Two of these reach down from a small air gripper and hold the pins that grasp round pieces. That makes 40 a year.

Origin: the outer face of the gripper's jaw, at its lower end. The jaw is 12 mm wide, 20 mm long and 8 mm thick, and it has M3 threads 6 and 14 mm above its lower end. The screws are M3 x 12.

Each part holds two upright steel pins, 4 mm in diameter and 24 mm long, 10 mm either side of the jaw's middle and 2 mm outside its face. Their lower ends stand 24 mm below the jaw. Rubber caps on them, 7 mm in diameter and 18 mm long, reach down to 27 mm. The pins must not work loose.

The jaw closes with 65 N, which may act at the caps' tips. The part must always return to the same height after a change. Fast motion, so spare the mass; clean, dry surroundings.

The shape is an inverted T: a narrow tongue on the jaw and a wide toe below it for the pins.

The toe is 9 mm high, which leaves exactly 18 mm for the caps, and gives the pins more than twice their diameter of grip. It is 28 mm wide and 8 mm thick, so each 4 mm pin has at least 2 mm of metal on every side. Two of those 8 mm reach in under the jaw's end. This step fixes the height and stops the finger from riding up.

The tongue is as wide as the jaw, 6 mm thick, and ends 2 mm below the jaw's upper end. With 65 N at the tips, 33 mm below the lower screw, its weakest section of 8.6 x 6 mm sees 42 MPa, far below what 6061 bears.

The pins' holes are reamed 0.02 mm tight for a press. Outline, step and screw holes are milled from the jaw's side; the inner corners are rounded at 2.5 mm.

The part in CadQuery (millimetres):

```python
"""Finger. x runs outward from the jaw; the toe hooks under the jaw's end and carries two prongs."""

import cadquery as cq

DOWEL_FIT = 0.02
JAW_W = 12
JAW_L = 20
JAW_SCREWS = (6, 14)
FINGER_T = 6
FINGER_STEP = 2
FINGER_OVER = 18
TOE_W, TOE_H, TOE_BLEND = 28, 9, 2.5
PRONG_D = 4
PRONG_PITCH = 20
CLEAR = {3: 3.4, 4: 4.5, 5: 5.5, 6: 6.6, 8: 9, 10: 11, 12: 13.5}  # clearance holes

PRONGS = [((FINGER_T - FINGER_STEP) / 2, s * PRONG_PITCH / 2) for s in (-1, 1)]

finger = (
    cq.Workplane("YZ", origin=(-FINGER_STEP, 0, 0))
    .moveTo(0, FINGER_OVER / 2)
    .rect(JAW_W, FINGER_OVER)
    .extrude(FINGER_STEP + FINGER_T)
    .moveTo(0, -TOE_H / 2)
    .rect(TOE_W, TOE_H)
    .extrude(FINGER_STEP + FINGER_T)
    .edges("|X")
    .edges(cq.selectors.BoxSelector((-FINGER_STEP, -JAW_W / 2 - 1, -1), (FINGER_T, JAW_W / 2 + 1, 1)))
    .fillet(TOE_BLEND)
)

step = cq.Workplane("XY").box(FINGER_STEP, TOE_W, FINGER_OVER, centered=(False, True, False))
finger = finger.cut(step.translate((-FINGER_STEP, 0, 0)))

finger = (
    finger.copyWorkplane(cq.Workplane("YZ", origin=(FINGER_T, 0, 0)))
    .pushPoints([(0, JAW_L - z) for z in JAW_SCREWS])
    .hole(CLEAR[3])
    .copyWorkplane(cq.Workplane("XY", origin=(0, 0, FINGER_OVER)))
    .pushPoints(PRONGS)
    .hole(PRONG_D - DOWEL_FIT)
)

result = finger
```
